Two upright drone batteries stand back to back in a cradle made of two thin metal sides. Without something between them the sides would fold over like a parallelogram. This part stops that.

From the cradle's mid-height: the sides' inner faces are 82 mm apart, each side is 1.5 mm thick, and plates close the cradle at ±120.5 mm. Each side has two slots, 12.3 mm high and 2.3 mm wide, at ±38 mm. The packs are 5 mm apart, and in that gap a 1.5 mm strap for each pack also runs across, one on either face. The straps are 20 mm wide and cross in staggered pairs, at mid-height and 76 mm below it. They pass out through openings in the sides, and so turn round this part's long edges.

When the craft lies on its side, the packs push sideways with 30 N. The part touches the packs' straps and should neither conduct nor have sharp corners. One per craft, 24 a year. Every gram counts.

The gap leaves 5 − 2 × 1.5 = 2 mm, so the web is 2 mm phenolic laminate, which insulates, and whose outline is routed flat in one go.

It measures 240.4 × 82 mm: a close fit between the sides, and 0.3 mm short at top and bottom so that the plates clamp the sides and not the web. Two tabs on each edge, 12 mm long, enter the slots and end flush with the sides' outer faces. They are bonded there. Round reliefs of 2 mm radius beside each tab let the shoulders sit flat, since a router can't cut a sharp inner corner.

Two windows of 90 × 50 mm take out about 20 g. What remains is a frame with 16 mm uprights and a 22 mm bar at mid-height. If it took the whole 30 N alone, each upright would bend with 15 N × 45 mm on 2 × 16²/6 = 85 mm³, 2% less with the rounded edges, or 8 MPa. The straps lie flat across the uprights, but turn round their outer edges. Left square, these would miss the need for no sharp corners, and a tight strap would chafe through. So the long edges and the windows' edges are rounded by 0.5 mm on both faces, with a pass on each face once the outline is routed. The rounding runs on over the web's ends, and leaves a flat 1 mm wide to bear on the sides. The tabs stay square to fill their slots; no strap reaches them.

CAD program (build123d, mm):

```python
"""Cradle web. Stands between the packs, tabbed and bonded into both sides, and keeps the cradle from swaying.

Drawn lying flat: x runs along the cradle's height, from its mid-height, and y from side to side.
"""

from build123d import *

HUB_CORNER_R = 2
RAIL_Z = -59
RAIL_CLAMP_DOWN = 10
DECK_Z = RAIL_Z - RAIL_CLAMP_DOWN
BATTERY_PLATE_T = 4
PLATE_T = 2
PACK_Y = 75
PACK_H = 190
PACK_TOP = -124
LINER_T = 4
LINER_SQUEEZE = 0.5
CRADLE_Y = PACK_Y / 2 + LINER_T - LINER_SQUEEZE
CRADLE_T = 1.5
CRADLE_TOP, CRADLE_BOTTOM = DECK_Z - BATTERY_PLATE_T, PACK_TOP - PACK_H
CRADLE_H = CRADLE_TOP - CRADLE_BOTTOM
CRADLE_SLOTS = 3
CRADLE_SLOT_PITCH = 76
TAB_L, TAB_PLAY, TAB_RELIEF, WEB_SLOT_L, WEB_SLOT_W, WEB_SLOT_PITCH = 12, 0.3, 2, 90, 50, 112
WEB_EDGE = 0.5  # rounding where the straps touch

with BuildPart() as web:
    with BuildSketch():
        RectangleRounded(CRADLE_H - 2 * TAB_PLAY, 2 * CRADLE_Y, HUB_CORNER_R)
        with GridLocations(CRADLE_SLOT_PITCH, 0, CRADLE_SLOTS - 1, 1):
            Rectangle(TAB_L, 2 * (CRADLE_Y + CRADLE_T))
            with GridLocations(TAB_L + 2 * TAB_RELIEF, 2 * CRADLE_Y, 2, 2):
                Circle(TAB_RELIEF, mode=Mode.SUBTRACT)
        with GridLocations(WEB_SLOT_PITCH, 0, 2, 1):
            SlotOverall(WEB_SLOT_L, WEB_SLOT_W, mode=Mode.SUBTRACT)
    extrude(amount=PLATE_T)
    # Long edges and windows, on both faces; the rounding runs on round the windows' and the web's ends, and the tabs stay square
    fillet(web.edges().filter_by(Axis.X).filter_by(lambda e: abs(e.center().Y) < CRADLE_Y + 0.1), WEB_EDGE)

result = web.part
```
